Design the fixed axle for a toothed belt pulley on the side of a robot's telescopic arm. The pulley turns on two 6900 bearings (10 bore, 22 outside, inner ring faces 13.8 across) that with their spacer measure 19 mm end to end and begin 2 mm off the arm's side; an M6 screw through the axle and a 13 mm washer clamp it all to the arm. Some axles stand on a threaded hole and others on a slot 6.6 wide, along which they are shifted to tension the belt. Each of the belt's two runs may pull 1,000 N, at the pulley's middle, 11.5 mm from the arm; 1,600 axles are needed a year.

The axle is a flanged sleeve, turned from C45 bar and blackened. Its shank is 9.98 mm, a slip fit in the bearings, with a 6.4 mm hole for the screw. It ends 0.3 mm short of the outer bearing, so the washer clamps the inner rings and not the sleeve.

The foot is 20 mm across, which leaves 6.7 mm of bearing on either side of the slot. That is wider than the inner ring, so it would rub on the turning parts. It therefore stops at 1.5 mm, and a 13 mm step carries the inner ring at the required 2 mm.

The full 2 kN acts 9.5 mm beyond the step: 19 N m. If the shank took it alone, the stress would be about 235 MPa, which rules out the softer structural steels but suits C45. The clamped rings and the screw share that load.

The part in FreeCAD (millimetres):

```python
"""Stage sleeve."""

import math
import FreeCAD as App
import Part
from FreeCAD import Vector

BEARING = {"6002": (15, 32, 9, 20.4), "6900": (10, 22, 6, 13.8)}  # bore, outside, width, top of the inner ring
SLIP = 0.02
LOOP_PITCH = 5
LOOP_PITCH_LINE = 0.572
STAGE_TEETH = 26
LOOP_R = round(STAGE_TEETH * LOOP_PITCH / math.tau - LOOP_PITCH_LINE, 2)
STAGE_IDLER = (2 * LOOP_R, 19, 48, "6900", 19, 2, 6)
SLEEVE_SHORT, SLEEVE_FOOT_D, SLEEVE_STEP = 0.3, 20, 0.5


def turned(profile):
    """A profile (radius, z) revolved about Z."""
    points = [Vector(x, 0, z) for x, z in profile]
    face = Part.Face(Part.makePolygon(points + points[:1]))
    return face.revolve(Vector(0, 0, 0), Vector(0, 0, 1), 360)


def ring_face(bearing):
    """The diameter of what bears on an inner ring alone."""
    return math.floor(BEARING[bearing][3] - 0.5)


kind = STAGE_IDLER

*_, bearing, over, collar, screw = kind
hole, r, face, top, c = screw / 2 + 0.2, (BEARING[bearing][0] - SLIP) / 2, ring_face(bearing) / 2, collar + over - SLEEVE_SHORT, 0.3
axle = turned([(hole, 0), (SLEEVE_FOOT_D / 2, 0), (SLEEVE_FOOT_D / 2, collar - SLEEVE_STEP), (face, collar - SLEEVE_STEP), (face, collar), (r, collar), (r, top - c),
               (r - c, top), (hole, top)])

result = axle
Part.show(result)
```
